A pet robot's right eye, as you face it, is a glowing arc set flush into its white face, and this part is that arc. The face wall is 2.2 mm thick, nearly upright, and curves back round a 22 mm corner at the arc's outer end.

Measured from the eye's centre, the opening lies between radii of 9.35 and 14.55 mm. It is the lower half of that ring, cut off level 0.15 mm below the centre. From 7 mm outboard, the cut rises outward at 30° to follow the brow.

Lamps sit on a board whose front is 4.6 to 4.8 mm behind the flat of the face's outer surface. Inside the arc, against the back of the wall, a sensor window's flange reaches 8.5 mm from the centre.

The arc goes in from behind. A dog's nose and paws must not push it out or in. We need 10,000 a year.

Light has to pass and a nose may hit it, so I mould the arc in translucent polycarbonate, which is tough as well as clear enough to glow.

The visible part follows the opening with a gap of about 0.15 mm all round, and its front takes the face's own curve so that it sits flush. Behind the wall a flange 1.2 mm thick reaches 1.2 mm beyond the arc's outer edge. It stops the arc from coming out forward and gives the glue its area.

The inner edge has no flange. One of the same width would come in to 8.3 mm from the centre and run into the sensor window's flange at 8.5.

Wall and flange make the arc 3.4 mm deep, which leaves 1.2 to 1.4 mm for the lamps on the flat of the face. The back follows the same curves as the front, so the thickness stays even and the light with it.

The model, in CadQuery:

```python
"""Right eye ring, right as seen from the front.

It is drawn in its place on the robot: the origin is the middle of the wheels' axle, x runs along the axle and the face looks toward -y.
The eye's centre is at x = 29.5, z = 25.8.
"""

import math
import cadquery as cq

DRAFT = 1
HALF_WIDTH = 54.4
FACE_Y = -39
BACK_Y = 46
BACK_R = 100
NAPE_R = 52
FRONT_CORNER, CHIN_R = 22, 15
CREST_Y, CREST_Z, BROW_R, BEVEL = -1.5, 49.2, 46.6, 5.3
SEAM_ANGLE = 10
WALL = 2.2
EYE_X, EYE_Z, EYE_OUTER, EYE_INNER = 29.5, 25.8, 14.4, 9.5
BROW_TURN, BROW_RISE = 7, 30  # a ring's outer end follows the brow
INLAY_PLAY, FLANGE = 0.15, 1.2


def tan(degrees):
    return math.tan(math.radians(degrees))


def plan(inset):
    """The body's outline from above, at the seam."""
    x, r = HALF_WIDTH - inset, BACK_R - inset
    y = BACK_Y - BACK_R + math.sqrt(r * r - x * x)
    return (
        cq.Sketch()
        .segment((-x, y), (-x, FACE_Y + inset))
        .segment((-x, FACE_Y + inset), (x, FACE_Y + inset))
        .segment((x, FACE_Y + inset), (x, y))
        .arc((x, y), (0, BACK_Y - inset), (-x, y))
        .assemble()
        .vertices(">Y")
        .fillet(CHIN_R - inset)
        .reset()
        .vertices("<Y")
        .fillet(FRONT_CORNER - inset)
        .reset()
    )


OVERRUN = 12  # the head is drawn from this far below the axle
SEAM_SHIFT = FACE_Y * tan(SEAM_ANGLE) * tan(DRAFT)  # moves the head's outline forward, to meet the body's lower half flush along a slanted seam


def head(inset):
    """The upper half of the body as one solid, inset from its outside."""

    def on_arc(radius, angle):
        r, a = radius - inset, math.radians(angle)
        return CREST_Y + r * math.cos(a), CREST_Z - radius + r * math.sin(a)

    profile = (
        cq.Workplane("YZ", origin=(-HALF_WIDTH - 5, 0, 0))
        .moveTo(CREST_Y, CREST_Z - inset)
        .threePointArc(on_arc(BROW_R, 130), on_arc(BROW_R, 170))
        .lineTo(-60, -2 * OVERRUN)
        .lineTo(60, -2 * OVERRUN)
        .lineTo(*on_arc(NAPE_R, 10))
        .threePointArc(on_arc(NAPE_R, 50), (CREST_Y, CREST_Z - inset))
        .close()
        .extrude(2 * (HALF_WIDTH + 5))
    )
    return (
        cq.Workplane("XY", origin=(0, SEAM_SHIFT, -OVERRUN))
        .placeSketch(plan(inset - OVERRUN * tan(DRAFT)))
        .extrude(CREST_Z + 2 * OVERRUN, taper=DRAFT)
        .intersect(profile)
        .faces("%CYLINDER")
        .edges("not >Z")  # all but the crest between brow and nape
        .chamfer(BEVEL - inset / 4)
    )


def eye_arc(side, outer, inner, short=0):
    """A prism through the face in the shape of the left (-1) or right (1) eye ring."""
    far = EYE_OUTER + 5
    corners = [(-far, -far), (far, -far), (far, (far - BROW_TURN) * tan(BROW_RISE)), (BROW_TURN, 0), (-far, 0)]
    below_brow = (
        cq.Workplane("XZ", origin=(side * EYE_X, FACE_Y + 14, EYE_Z - short))
        .polyline([(side * x, z) for x, z in corners])
        .close()
        .extrude(30)
    )
    return (
        cq.Workplane("XZ", origin=(side * EYE_X, FACE_Y + 14, EYE_Z))
        .circle(outer)
        .circle(inner)
        .extrude(30)
        .intersect(below_brow)
    )


# glued behind the face
flange = eye_arc(1, EYE_OUTER + FLANGE, EYE_INNER, 2 * INLAY_PLAY).intersect(head(WALL))
ring = (
    eye_arc(1, EYE_OUTER, EYE_INNER, 2 * INLAY_PLAY)
    .intersect(head(0))
    .union(flange)
    .cut(head(WALL + FLANGE))
)

result = ring
```
